- Inside a grinder's hydraulic table cylinder, this part divides the two oil rooms and drives the table both ways.
- Cylinder: honed steel bore of 32 mm. The end caps' inner faces are 434 mm apart. The table's stroke is 400 mm, and ends when the piston meets a cap.
- Rods: one from each side, 16 mm in diameter. Each has an M12 end that reaches 16 mm in from its shoulder.
- Seal: one O-ring, 27 x 3 mm.
- Oil at 20 bar acts on 603 mm², which gives 1,200 N. Speed up to 7 m/min.
- Quantity: 200 a year.

The stroke fixes the length: 434 - 400 = 34 mm. That also suits the rods, whose two 16 mm ends leave 2 mm between them in one M12 thread cut right through.

I turn it from grey iron, which slides well on a steel bore. The outside is 31.94 mm, so it has 0.06 mm of play. A groove in the middle, 4 mm wide with a 27 mm floor, holds the O-ring. The bore squeezes its 3 mm cord to 2.5 mm, enough to seal either way. The lands beside the groove are 15 mm long each and guide the piston. Both outer edges have a 1 mm chamfer.

The weakest section is under the groove, between 27 and 12 mm diameter: 1,200 N / 459 mm² = 2.6 N/mm². Strength therefore sets none of the sizes.

CAD program (FreeCAD, mm):

```python
"""Piston."""

import FreeCAD as App
import Part
from FreeCAD import Vector

PLAY = 0.06  # running fits, off the shaft
RAM_BORE = 32
PISTON_LENGTH = 34

half = PISTON_LENGTH / 2
piston = Part.makeCylinder((RAM_BORE - PLAY) / 2, PISTON_LENGTH, Vector(0, 0, -half))
rims = [e for e in piston.Edges if isinstance(e.Curve, Part.Circle)]
piston = piston.makeChamfer(1, rims)

groove = Part.makeCylinder(RAM_BORE / 2 + 1, 4, Vector(0, 0, -2))
groove = groove.cut(Part.makeCylinder(27 / 2, PISTON_LENGTH, Vector(0, 0, -half)))
bore = Part.makeCylinder(12 / 2, PISTON_LENGTH + 2, Vector(0, 0, -half - 1))
piston = piston.cut(groove).cut(bore)

result = piston
Part.show(result)
```
